- Threaded port for the fittings of an oil-filled transformer: relief valve, thermometer, level gauge, breather and drain valve. One design serves all five.
- Every fitting has a male M22 × 1.5 thread, 16 mm long, under a 30 mm hexagon, and seals with its face on the port's outer end.
- Three ports stand on flat steel plate, 4.76 or 6.35 mm thick. Two stand on the crest of a steel drum, 304.8 mm in diameter. Each has a 23 mm hole beneath it.
- The joint to the tank must be oil-tight, and the thread must stay true after it is made.
- Oil pressure: at most 0.39 bar, with hot mineral oil.
- Outdoor air outside, under a roof.
- 600 a year.

Plate of 4.76 mm would give an M22 × 1.5 fitting only three turns and no raised sealing face, so each port gets its own boss. I turn it from 38.1 mm S235 bar, which welds readily to tank and drum.

The boss is 25 mm long and threaded right through. The fitting uses the outer 16 mm, more than ten turns. The 9 mm below keeps those turns away from the heat of the weld.

The diameter follows from the hexagon, which is 34.6 mm over its corners. After a 1 mm chamfer, the end face is still 36.1 mm across, so it supports the whole seal. It is faced on the lathe together with the thread, which keeps the two square.

The foot is flat. On the drum it stands 1.2 mm off at its edge, and the weld fills that. A curved foot would need a second version.

Pressure hardly matters: even over the whole end face it is 0.039 × 1020 mm² = 40 N on a fitting.

The part in build123d (millimetres):

```python
"""Tank boss."""

from build123d import *

BOSS_D = 38.1
BOSS_H = 25
BOSS_THREAD = 22


def outline(corners, plane=Plane.XY):
    """A closed outline through corners (u, v), (u, v, radius) or (u, v, -chamfer)."""
    with BuildSketch(plane) as sketch:
        Polygon(*[c[:2] for c in corners], align=None)
        for u, v, size in (c for c in corners if len(c) > 2):
            (fillet if size > 0 else chamfer)(sketch.vertices().sort_by_distance((u, v, 0))[0], abs(size))
    return sketch.sketch


def turned(profile, *ribs):
    """A round piece about Z from the corners of its half section, and the sections of ribs on it."""
    with BuildPart() as piece:
        revolve(sum(ribs, outline(profile, Plane.XZ)), Axis.Z)
    return piece.part


bore = BOSS_THREAD
outside = BOSS_D
height = BOSS_H

result = turned([(bore / 2, 0), (outside / 2, 0), (outside / 2, height, -1), (bore / 2, height)])
```
